Design the top plate of a hexacopter's hub; 400 a year. Arms lie between it and a lower plate. Millimetres from the centre, nose at −y, M3 screws unless noted:
- Pivot posts: radius 63, at 60, 120, 240, 300°. Their arms swing 60° toward ±x.
- Arm clips: 49 from each pivot along both arm positions; screws 21 and 29 sideways, away from the swing.
- Side-arm clamps: (±60, 16.5), (±112, −16.5).
- Front arms: M4 thumb screw with 8 mm collar, 30 from the pivot, 43° off the arm, away from the swing. It locks both positions.
- Posts: (±50, 27), (±18, 100). Mast: (0, −60). Bracket: (−57.5, −26), (−46.5, −26).
- Damper necks, 7 mm, for 2 mm sheet: (±27, ±24).
- Leads 21 wide rise into the plate near (0, 25).
- Receiver, 32 × 20, stands at (0, −116).

Each swinging arm pushes up with 160 N, 41 from its pivot.

Heavy leads rise into this plate and a radio receiver sits on it, so it should insulate and not shade aerials. Glass-epoxy laminate (G10 or FR4) does both. The damper necks set 2 mm.

At that thickness phenolic laminate, which also does both, is too weak. A front arm presses 21 mm to the side of its clip's nearer screw, where the lock's hole, the screw's hole and the edge leave 27 mm of plate: 160 × 21 / (27 × 2² / 6) = 187 MPa if the clip holds it alone, and still 93 MPa if the pivot takes half, against phenolic's 100 MPa or so. Glass-epoxy bears about 340 MPa, 1.8 times the higher figure. At 1.85 g/cm³ the plate weighs 139 g, about 35 g more than in phenolic.

All features are flat, so one routing and drilling set-up makes the plate. Its tools are carbide, as glass soon blunts steel, and the dust is drawn off. It is 236 mm wide, which leaves 6 mm from the outer clamp screws to the edge. A nose runs to y = −127, just past the receiver.

Each front thumb screw runs in a 4.8 mm arc slot, 30 mm from its pivot. An 8.5 mm hole at each end takes the collar, so the arm cannot swing until the screw is backed out.

A 28 × 46 mm window gives the heavy leads room to arch. The 46 mm centre opening and the windows between the arms take out weight. Material stays round the pivots and clips, where the arms press.

The model, in FreeCAD:

```python
"""Upper plate."""

from math import cos, radians, sin, tan
import FreeCAD as App
import Part
from FreeCAD import Vector

PLATE = 2  # glass-epoxy laminate (G10 or FR4); phenolic is too weak beside the front clips
CLEAR = 3.2
HUB_QUARTER = [(118, 23), (106, 30), (101, 46), (99, 83), (80, 85), (72, 96), (29, 121), (20, 110)]
UPPER_FRONT = [*HUB_QUARTER[:-1], (18, 127)]  # its nose carries the receiver
HUB_OPENING, LEAD_ARCH = 46, (28, 46)  # the main lead arches up into the upper plate
HUB_WINDOW = [(58, 51), (90, 51), (90, 62), (84, 68), (64, 68)]
CLAMP_AT = (60, 112)
CLAMP_BOLT = 16.5
PIVOT_R, FOLD = 63, 60
LOCK_R = 30
LOCK_ANGLE = 43
LOCK_COLLAR = 8
LOCK_SLOT = 4.8
CLIP_AT = 49
CLIP_BOLTS = (21, 29)
INLET_Y = 100
INLET_BOLT = 18
FOLDING, ORANGE = {1: -1, 2: 1, 4: -1, 5: 1}, (4, 5)  # arm numbers; the way each one folds
DECK_POSTS = [(-50, 27), (50, 27), (-INLET_BOLT, INLET_Y), (INLET_BOLT, INLET_Y)]
PILOT_DAMPERS = (54, 48)
PILOT_NECK = 7
MAST_Y = -60
VIDEO = (22, 12, 62)
VIDEO_AT = (-52, -54, 60)
BRACKET_BOLTS = [(-5.5, 22), (5.5, 22)]
SIDES = (1, -1)


def polar(start, length, angle):
    return start[0] + length * cos(radians(angle)), start[1] + length * sin(radians(angle))


def grid(wide, deep, x=0, y=0):
    return [(x + i * wide / 2, y + j * deep / 2) for i in SIDES for j in SIDES]


def both_hands(half):
    """An outline from its half at +x."""
    return half + [(-x, y) for x, y in reversed(half)]


PIVOT_HOLES = {i: polar((0, 0), PIVOT_R, 60 * i) for i in FOLDING}
CLIP_HOLES = []
for i, way in FOLDING.items():
    for angle, hand in ((60 * i, -way), (60 * i + FOLD * way, way)):
        clip = polar(PIVOT_HOLES[i], CLIP_AT, angle)
        CLIP_HOLES += [polar(clip, hand * y, angle + 90) for y in CLIP_BOLTS]
CLAMPS_ABOVE = [(s * x, y) for s in SIDES for x, y in zip(CLAMP_AT, (CLAMP_BOLT, -CLAMP_BOLT))]


def plate(edges):
    return Part.Face(Part.Wire(edges)).extrude(Vector(0, 0, PLATE))


def outline(points, radius):
    """A plate through the points, with its corners rounded."""
    points = [Vector(x, y, 0) for x, y in points]
    corners = []
    for a, b, c in zip(points[-1:] + points[:-1], points, points[1:] + points[:1]):
        back = (a - b).normalize()
        ahead = (c - b).normalize()
        half = back.getAngle(ahead) / 2
        setback = radius / tan(half)
        middle = (back + ahead).normalize() * (radius / sin(half) - radius)
        corners.append((b + back * setback, b + middle, b + ahead * setback))
    edges = []
    for corner, following in zip(corners, corners[1:] + corners[:1]):
        edges.append(Part.Arc(*corner).toShape())
        edges.append(Part.LineSegment(corner[2], following[0]).toShape())
    return plate(edges)


def holes(points, d=CLEAR):
    return [Part.makeCylinder(d / 2, PLATE, Vector(x, y, 0)) for x, y in points]


def windows(points, wide, deep, radius=3):
    return [
        outline([(x - wide / 2, y - deep / 2), (x + wide / 2, y - deep / 2),
                 (x + wide / 2, y + deep / 2), (x - wide / 2, y + deep / 2)], radius)
        for x, y in points
    ]


def arc_slot(centre, radius, angles, width):
    outer, inner = (
        [Vector(*polar(centre, radius + s * width / 2, angle), 0) for angle in angles] for s in SIDES
    )
    return plate([
        Part.Arc(*outer).toShape(),
        Part.LineSegment(outer[2], inner[2]).toShape(),
        Part.Arc(*reversed(inner)).toShape(),
        Part.LineSegment(inner[0], outer[0]).toShape(),
    ])


blank = outline(both_hands([(x, -y) for x, y in reversed(UPPER_FRONT)] + HUB_QUARTER), 3)

cuts = holes([(0, 0)], HUB_OPENING)
for i, j in grid(2, 2):
    cuts.append(outline([(i * x, j * y) for x, y in HUB_WINDOW], 3))
cuts += windows([(0, 79)], 24, 18)
cuts += windows([(s * 86, 0) for s in SIDES], 34, 18)
cuts += holes(CLIP_HOLES + list(PIVOT_HOLES.values()) + DECK_POSTS[2:])

# the front screws stand on top; the rear ones hang below, clear of the deck
for i in ORANGE:
    # the lock's shank runs in the slot; its collar drops into either end
    angles = [60 * i + FOLDING[i] * (turn - LOCK_ANGLE) for turn in (0, FOLD / 2, FOLD)]
    cuts.append(arc_slot(PIVOT_HOLES[i], LOCK_R, angles, LOCK_SLOT))
    spread, midway, folded = (polar(PIVOT_HOLES[i], LOCK_R, angle) for angle in angles)
    cuts += holes([spread, folded], LOCK_COLLAR + 0.5)

cuts += holes(CLAMPS_ABOVE + DECK_POSTS[:2] + [(0, MAST_Y)])
cuts += holes([(VIDEO_AT[0] + x, VIDEO_AT[1] + VIDEO[1] / 2 + y) for x, y in BRACKET_BOLTS])
cuts += holes(grid(*PILOT_DAMPERS), PILOT_NECK)
cuts += windows([(0, LEAD_ARCH[1] / 2)], *LEAD_ARCH, 6)

result = blank.cut(cuts).removeSplitter()
Part.show(result)
```
